Pressure gauges must be held in a machine's front panel from behind, with nothing but their bezels showing. Distances are measured back from the panel's front face.

- Panel: 1.5 mm steel, with a 63 mm hole.
- Gauge: bezel 68 mm across on the front; case 62 mm across, ending at 28 mm. A central stem with a G1/4 thread, 13.16 mm outside, runs on from there for 14 mm.
- On the stem come a back nut, 3.5 mm thick, and then a pipe union that needs 8 mm of thread.
- The gauge must come out to the front once its nut is off.
- Only light loads: the gauge's own 150 g and a 3 mm pipe.
- Dry indoor air, unseen.
- 600 a year.

The stem's length sets the thickness. Of its 14 mm, the union needs 8 and the nut 3.5, which leaves 2.5 mm. A web of 1.5 mm sheet standing 0.5 mm off the case uses 2 mm of that.

The part is a stirrup: a web with a 13.5 mm hole for the stem, and two legs that stand on the panel's back. The nut pushes the web forward and so draws the bezel against the front. The 0.5 mm gap lets the pull reach the legs before the web meets the case.

The legs' inner faces are 71 mm apart, so they clear the case by 4.5 mm and land outside the 63 mm hole. A width of 22 mm leaves metal on both sides of the stem hole. Galvanised sheet needs no paint here. It is laser cut, folded twice and tumbled, with no tool of its own.

The model, in CadQuery:

```python
"""Gauge clamp. A stirrup whose legs press on the panel's back; a nut on the gauge's stem draws it up.
z = 0 is the web's face toward the case, 28.5 mm behind the panel's front face; z points forward, to the panel."""

import math

import cadquery as cq

SKIN = 1.5
GAUGE_CASE = 62
GAUGE_DEEP = 28


def flange(start, length, height, t):
    """A 90 degree bend and its leg, out along +X and up. start: middle of the flat's edge, on the inside face; height: measured outside."""
    s = math.sqrt(0.5)
    return (
        cq.Workplane("XZ", origin=start)
        .moveTo(0, 0)
        .threePointArc((t * s, t - t * s), (t, t))
        .lineTo(t, height - t)
        .lineTo(2 * t, height - t)
        .lineTo(2 * t, t)
        .threePointArc((2 * t * s, t - 2 * t * s), (0, -t))
        .close()
        .extrude(length / 2, both=True)
    )


CLAMP_Z = GAUGE_DEEP + 0.5

half = GAUGE_CASE / 2 + 3
leg = flange((half, 0, 0), 22, CLAMP_Z, SKIN)
clamp = (
    cq.Workplane("XY")
    .box(2 * half, 22, SKIN, centered=(True, True, False))
    .translate((0, 0, -SKIN))
    .faces(">Z")
    .workplane(origin=(0, 0, 0))
    .hole(13.5)
    .union(leg)
    .union(leg.mirror("YZ"))
)

result = clamp
```
